Please design the pinion that takes the drive off a micro servo's motor. Heights are from the shoulder of the motor shaft, in mm.

Above the shoulder the shaft is 1.0 across with one flat, 0.8 over the flat, and 1.4 long. The pinion drives a nylon wheel of 50 teeth, module 0.19, 20° pressure angle, profile shift −0.9, tip diameter 9.62. The wheel's axis is 5.7 away and its face runs from 0.2 to 1.0. The reduction is 5:1. A fixed post, 1.6 across, ends at 2.5 over the shaft and may serve to keep the pinion on.

The motor runs at up to 18,000 rpm either way and stalls at 1.0 N·mm. The gears are greased, and the air may be damp. We need 100,000 a year.

5:1 against 50 teeth means ten teeth. Cut plainly they would be undercut, so the profile is shifted by +0.5 module and the tip comes to 2.46 mm. The gaps are fully round and reach in to a radius of 0.81 mm, 0.08 mm clear of the wheel's tips.

That leaves only about 0.3 mm of wall round the shaft. Unfilled nylon fills such a wall where acetal may freeze short, so the pinion is moulded in PA6. The far end is closed and has a small well for one central gate. The melt then runs down evenly and leaves no weld line in the thin wall.

The D-shaped bore is 1.4 mm deep and only 0.01 mm tight, since a harder press could split it. The flat carries the torque. The pinion is 2.3 mm long and so ends 0.2 mm under the post. If it creeps up that far, its teeth still cover the wheel's whole face.

CAD program (FreeCAD, mm):

```python
"""Motor pinion."""

import math

import FreeCAD as App
import Part
from FreeCAD import Vector


class Teeth:
    def __init__(self, module, count, shift, tip_d, foot_d):
        self.module = module
        self.count = count
        self.shift = shift
        self.tip_d = tip_d
        self.foot_d = foot_d


PINION_1 = Teeth(0.19, 10, 0.5, 2.46, 1.79)
PRESSURE_ANGLE = 20
LIGHT_PRESS = 0.01
PINION_LENGTH = 2.3
PINION_BORE_DEPTH = 1.4
GATE_WELL_D, GATE_WELL_DEPTH = 1.0, 0.3  # in the pinion's closed end
PIN_CHAMFER = 0.1
MOTOR_SHAFT_D, MOTOR_SHAFT_FLAT = 1.0, 0.8


def polar(radius, degrees):
    return Vector(radius * math.cos(math.radians(degrees)), radius * math.sin(math.radians(degrees)), 0)


def d_outline(diameter, across, press=0.0):
    """A shaft with one flat toward +X, or with press the bore that grips it."""
    radius = (diameter - press) / 2
    flat_x = across - (diameter + press) / 2
    flat_y = math.sqrt(radius**2 - flat_x**2)
    top, bottom = Vector(flat_x, flat_y, 0), Vector(flat_x, -flat_y, 0)
    arc = Part.Arc(top, Vector(-radius, 0, 0), bottom).toShape()
    flat = Part.LineSegment(bottom, top).toShape()
    return Part.Face(Part.Wire([arc, flat]))


def gear_outline(teeth, gap_at):
    """Involute teeth, each gap one round that is tangent to both flanks; gap_at: the angle at which one gap is centred."""
    pressure = math.radians(PRESSURE_ANGLE)
    base_r, foot_r, tip_r = teeth.module * teeth.count / 2 * math.cos(pressure), teeth.foot_d / 2, teeth.tip_d / 2
    at_base = (math.pi / 2 - 2 * teeth.shift * math.tan(pressure)) / teeth.count - math.tan(pressure) + pressure
    radii = [foot_r + (tip_r - foot_r) * (k / 4) ** 2 for k in range(5)]
    rolls = [math.acos(base_r / radius) for radius in radii]
    angles = [math.degrees(at_base + math.tan(roll) - roll) for roll in rolls]
    points = [polar(radius, angle) for radius, angle in zip(radii, angles)]
    foot, tip = points[0], points[-1]
    foot_slope, tip_slope = [at_base + math.tan(roll) for roll in (rolls[0], rolls[-1])]

    curve = Part.BSplineCurve()
    curve.interpolate(Points=points,
                      InitialTangent=polar(1, math.degrees(foot_slope)),
                      FinalTangent=polar(1, math.degrees(tip_slope)))
    flank = curve.toShape()
    other_flank = flank.mirror(Vector(0, 0, 0), Vector(0, 1, 0))

    round_r = foot.y / math.cos(foot_slope)
    round_x = foot.x + foot.y * math.tan(foot_slope)
    gap_round = Part.Arc(foot, Vector(round_x - round_r, 0, 0), Vector(foot.x, -foot.y, 0)).toShape()

    pitch = 360 / teeth.count
    land = Part.Arc(tip, polar(tip_r, pitch / 2), polar(tip_r, pitch - angles[-1])).toShape()

    edges = []
    for k in range(teeth.count):
        for edge in (other_flank, gap_round, flank, land):
            edges.append(edge.rotated(Vector(0, 0, 0), Vector(0, 0, 1), gap_at + k * pitch))
    return Part.Face(Part.Wire(edges))


def pinion_outline(teeth, mate_at):
    """A pinion with a tooth toward its wheel."""
    return gear_outline(teeth, mate_at + 180 / teeth.count)


teeth, bore = pinion_outline(PINION_1, 0), d_outline(MOTOR_SHAFT_D, MOTOR_SHAFT_FLAT, LIGHT_PRESS)
pinion = teeth.extrude(Vector(0, 0, PINION_LENGTH))
pinion = pinion.cut(bore.extrude(Vector(0, 0, PINION_BORE_DEPTH)))
pinion = pinion.cut(Part.makeCone(MOTOR_SHAFT_D / 2 + PIN_CHAMFER, MOTOR_SHAFT_D / 2 - PIN_CHAMFER, 2 * PIN_CHAMFER))
# The closed end takes the gate
pinion = pinion.cut(Part.makeCylinder(GATE_WELL_D / 2, GATE_WELL_DEPTH, Vector(0, 0, PINION_LENGTH - GATE_WELL_DEPTH)))

result = pinion
Part.show(result)
```
